A proximity switch counts the turns of a vertical spindle below a steel plate, and something must hold it. The spindle's hub is 55 mm across, with two hollows at opposite sides, 15 mm under the plate. The switch lies level at that height, pointing at the spindle's axis, with its face 1 mm from the hub. It is 25 mm long, with 21 mm of M12 x 1 thread from its face, and has one lock nut 4 mm thick. A sprocket 128 mm across turns below, its upper face 34 mm under the plate. There is vibration but no other load. One per machine, 120 a year.

The switch has one nut, so the holder itself has to carry the second thread. The tab is therefore 6 mm S235 with a tapped M12 x 1 hole: six turns of thread, and one turn of the switch moves its face by 1 mm. The nut then locks it from the outer side.

The tab is 30 mm wide and hangs 28 mm below the plate, to which its straight upper edge is welded. That leaves 6 mm over the turning sprocket. Around the hole there is 9 mm of steel at the sides and 7 mm below. The lower corners have a radius of 8 mm.

Its near face stands 10.5 mm from the hub, so tab and nut together still lie on the 21 mm of thread. The outline is laser-cut.

The model, in FreeCAD:

```python
"""Sensor tab.

The origin is the middle of the hole, on the face toward the hub; Y points up to the plate and Z away from the hub.
HEAD_H and SENSOR_Z are the heights of the plate's underside and of the switch over one common level, so the switch lies 15 under the plate.
"""

import FreeCAD as App
import Part
from FreeCAD import Vector

PLATE = 6
HEAD_H = 75
SENSOR_Z = 60

tab = Part.makeBox(30, HEAD_H - SENSOR_Z + 13, PLATE, Vector(-15, -13, 0))
corners = [
    e for e in tab.Edges
    if abs(e.CenterOfMass.y + 13) < 0.01 and abs(e.CenterOfMass.z - PLATE / 2) < 0.01
]
tab = tab.makeFillet(8, corners)

result = tab.cut(Part.makeCylinder(12 / 2, PLATE))
Part.show(result)
```
